A safety laser scanner of 0.35 kg has to be held beside an upright chassis plate, with its beam level. Datum is the scanner's axis at its seat.

The plate's face is 134 away and has two M5 threads, 20 either side of the axis and 21 below the seat. The scanner's base, 62 square, is turned 45° to the plate. It has four M4 threads on a 30 × 44 rectangle, turned with it.

For service, scanner and bracket come off together: they drop 56, then slide out parallel to the plate. On the way they pass over a castor's solenoid, whose top is 69 below the seat, and over a pad beside the plate at 89 below. The fitter works from the vehicle's side. 200 a year.

The scanner sits on a shelf with one leg turned down against the chassis plate. Both come from one piece of 4 mm S235, 66 wide, laser cut and bent once.

The drop sets the heights. Let down by 56, the shelf's underside is at 60, which passes the solenoid by 9 mm. The leg is 30 long, so its end comes to 86 and clears the pad by 3. A gusset that ran right out under the scanner could hit the solenoid, so thickness alone gives the stiffness. The scanner's 3.4 N at 130 mm bends the shelf by about 0.0004 rad. The shelf's own 3.3 N adds 0.0002, and the leg, which is free above its screws, another 0.0002. So the seat tilts by about 0.0008 rad, or 4 mm at 5 m.

The bend matters far more. A press brake can leave it 1° out, which is 87 mm at 5 m, and a plain bent shelf has nothing to take that up. So each scanner is levelled as it is fitted, with shim washers on its four M4 screws, between shelf and base. With the vehicle on a level floor, the fitter first screws the bare bracket to the chassis plate and reads with a digital level how far the shelf tilts away from the plate. 1° takes 0.9 mm more at the one end screw than at the other, and 0.4 and 0.5 mm at the two between. M4 × 10 screws then still reach 5 mm into the scanner. Washers in steps of 0.1 mm leave up to 5 mm at 5 m, besides the 4 mm above, and up to 9 mm along the plate, where the two between set the tilt. The level's own error comes on top in both directions: 0.1° is 9 mm at 5 m. The washers stay in place when scanner and bracket come off together.

Along the plate, the play in the M5 holes lets the bracket turn by 0.7° either way. So each time it goes on, it is set with the level on the free part of the shelf before the M5 screws are tightened.

The M5 heads lie on the leg's outer side, below the shelf, where a key reaches them from the vehicle's side with the scanner in place. The four M4 holes are turned 45° with the scanner.

The part in CadQuery (millimetres):

```python
"""Scanner bracket. A shelf whose leg is screwed to the chassis plate from the vehicle's side."""

import cadquery as cq


def grid(dx, dy, x=0, y=0):
    return [(x + a * dx / 2, y + b * dy / 2) for a in (-1, 1) for b in (-1, 1)]


CLEAR = {3: 3.4, 4: 4.5, 5: 5.5, 6: 6.6, 8: 9, 10: 11}  # ISO 273 medium
SCANNER_AT = (-377, -562)
WEB_X = 243
SCANNER_SCREWS = grid(30, 44)
SHELF_W, SHELF_T, SHELF_LEG, SHELF_SCREWS, SHELF_REACH = 66, 4, 30, [(-20, -21), (20, -21)], -SCANNER_AT[0] - WEB_X  # the bracket hangs on the chassis plate, whose face is at WEB_X

ON_LEG = cq.Workplane("YZ", origin=(SHELF_REACH, 0, 0))
ON_SHELF = cq.Workplane("XY").transformed(rotate=(0, 0, 45))

bracket = (
    cq.Workplane("XZ")
    .polyline([
        (SHELF_REACH, -SHELF_LEG),
        (SHELF_REACH, 0),
        (-SHELF_W / 2, 0),
        (-SHELF_W / 2, -SHELF_T),
        (SHELF_REACH - SHELF_T, -SHELF_T),
        (SHELF_REACH - SHELF_T, -SHELF_LEG),
    ])
    .close()
    .extrude(SHELF_W / 2, both=True)
    .edges(cq.selectors.NearestToPointSelector((SHELF_REACH - SHELF_T, 0, -SHELF_T)))
    .fillet(SHELF_T)
    .edges(">X and >Z")
    .fillet(2 * SHELF_T)
)
bracket = bracket.copyWorkplane(ON_LEG).pushPoints(SHELF_SCREWS).hole(CLEAR[5], SHELF_T)
bracket = bracket.copyWorkplane(ON_SHELF).pushPoints(SCANNER_SCREWS).hole(CLEAR[4], SHELF_T)  # shim washers on these screws level the scanner

result = bracket
```
